A radio aerial for 2.4 and 5.8 GHz has to ride on a drone's metal landing leg, outside the airframe. The aerial is a potted block of 18 × 26 mm, 62 mm long and slightly tapered, weighs 22 g and has its lead at the lower end; it stands parallel to the leg, a round tube of 25 mm, with its centre 25 mm from the leg's axis. Rotor wash, rain, sun and the odd knock in the van are all it meets, and the yearly need is 4,000.

Metal round the aerial would block it, so the housing is plastic. ASA passes radio waves and stands the sun, and at 4,000 a year I mould holder and cover in one piece.

A box with 2 mm walls fits over the aerial and is closed at the top, so rain runs off; the open lower end lets the lead out. It is 64 mm tall. A ring 24 mm high at its foot slides onto the leg. With 22 g to hold, the ring needn't run the whole length, and its roughly 1,900 mm² of glue face is ample.

Everything opens downward, so the box and the ring share one direction of draw. The ring's bore narrows from 25.5 to 25.1 mm by its draft, which starts easily on the tube and centres at the top. The top edge is rounded by 2.5 mm, and 0.8 mm fillets ease the corners where box and ring join.

The model, in CadQuery:

```python
"""Aerial case."""

import cadquery as cq

LEG_D = 25
AERIAL_H = 64
AERIAL_OUT = 27
AERIAL_RING = 24


def stud(d, height, draft):
    """A round boss or core: d across at the bottom, narrowing toward the top."""
    return cq.Workplane("XY").circle(d / 2).extrude(height, taper=draft)


def aerial_box(inset, height, edge=1):
    profile = (
        cq.Sketch()
        .rect(22 - 2 * inset, 30 - 2 * inset)
        .vertices()
        .fillet(5.5 - inset)
    )
    return (
        cq.Workplane("XY", origin=(AERIAL_OUT - 2, 0, 0))
        .placeSketch(profile)
        .extrude(height, taper=0.8)
        .faces(">Z")
        .edges()
        .fillet(edge)
    )


def make_aerial_case():
    case = aerial_box(0, AERIAL_H, 2.5).union(stud(LEG_D + 7, AERIAL_RING, 1))
    # The inside corners, where the top and both sides of the ring meet the box
    inside_corners = cq.selectors.BoxSelector(
        (13, -9, -1), (15, 9, AERIAL_RING + 1), boundingbox=True
    )
    return (
        case.edges(inside_corners)
        .fillet(0.8)
        .cut(aerial_box(2, AERIAL_H - 2))
        .cut(stud(LEG_D + 0.5, AERIAL_RING, 0.5))
    )


result = make_aerial_case()
```
